- Edge of a dish shelf. It keeps plates from sliding off and carries the shelf's sheet floor, which is welded inside it.
- Datum: middle of the column's rear face, y toward the open end.
- Column: 110 wide with 10 mm rounded edges, its flat rear face at y = 0.
- Side frames: inner faces 334 apart. Upright posts from y = -22 to 8. Sloping legs, whose rear face on the top shelf is at y = 203. The rim is welded to all of these.
- The shelf may reach no farther than y = 569, the end of the base. Waiters and guests brush past that end.
- Load: 10 kg, at worst all at the open end.
- 600 a year; wiped with wet cloths.

Beyond the legs the rim is the shelf's beam. I make it 533 mm long, so the top shelf overhangs by 330 mm. With 98 N at the end, each side sees 98 x 330 / 2 = 16.2 N m. A 20 x 3 flat bar on edge has 200 mm³, so that is 81 MPa, safe in S235.

The bar is bent the easy way into one frame, 334 mm wide. Its ends meet with a 1 mm gap behind the column, which hides the joint.

The two corners at the column have only 3 mm inside radius. From 5 mm up the straight sides would start behind the posts, which end at y = 8, and could not be welded to them. The corners at the open end are rounded to 25 mm outside, for people passing.

The part in CadQuery (millimetres):

```python
"""Shelf rim, built about the middle of its length and width, with its lower edge on z = 0. The column's rear face, y = 0 in the brief, is at y = -266.5 here."""

import cadquery as cq

TUBE = 30
FRAME_X = 182
SHELF_W, SHELF_FRONT, SHELF_REAR, SHELF_R = 2 * FRAME_X - TUBE, -269, 264, 25
RIM_H, RIM_T, RIM_R, RIM_GAP = 20, 3, 3, 1

length = SHELF_REAR - SHELF_FRONT

rim = (
    cq.Workplane("XY")
    .rect(SHELF_W, length)
    .extrude(RIM_H)
    .edges("|Z and >Y")
    .fillet(SHELF_R)
    .edges("|Z and <Y")
    .fillet(RIM_R + RIM_T)
    .faces("|Z")
    .shell(-RIM_T)
)

# Gap between the two ends of the strip, in the middle of the front
gap = (
    cq.Workplane("XY")
    .center(0, -length / 2)
    .rect(RIM_GAP, 4 * RIM_T)
    .extrude(RIM_H)
)

result = rim.cut(gap)
```
